Sampling fibres are baked clean in a small oven. The robot lowers the fibre's needle through an entry in the oven's lid, which is the part wanted here.

Taking the lid's top face as zero:
- the lid is 8 thick at the entry and has a 6.2 hole;
- a thin M6 nut, 3 high, is available for the underside;
- insulation starts 13 below, and the heated 4.5 bore 19 below, on the same axis;
- the robot's round foot, 17 across, comes down on the entry and must find a flat landing;
- the 0.7 mm needle may arrive a millimetre off centre;
- purge gas leaves upward through the entry, so the opening should be small;
- the block below is at 350 °C, and the lid is warm.

We need 150 a year.

All the features are round and on one axis, so this is a single turned piece. Brass cuts cleanly, stands the warm lid and doesn't gall on the M6 nut.

The head is a 22 mm disc, 4.5 high, which gives the 17 mm foot a flat landing with 2 to spare all round. In its middle a 45° funnel narrows from 6 to 2 mm. It catches a needle up to 2.6 off centre, and the 2 mm bore keeps the purge outlet small.

Below the disc an M6 stem goes down 12. That passes the 8 mm lid and the 3 mm nut with 1 over, and stops 1 short of the insulation. The first 2 mm under the head are relieved to 4.6, so the thread can run out and the disc seats flat on the lid.

The model, in FreeCAD:

```python
"""Conditioner port."""

import FreeCAD as App
import Part
from FreeCAD import Vector


def turned(profile):
    """Revolves a profile of (radius, z) about the z axis."""
    points = [Vector(r, 0, z) for r, z in profile]
    face = Part.Face(Part.makePolygon(points + points[:1]))
    return face.revolve(Vector(0, 0, 0), Vector(0, 0, 1), 360)


port = turned([(1, -12), (2.4, -12), (3, -11.4), (3, -2), (2.3, -2), (2.3, 0), (11, 0), (11, 4), (10.5, 4.5), (3, 4.5), (1, 2.5)])

result = port
Part.show(result)
```
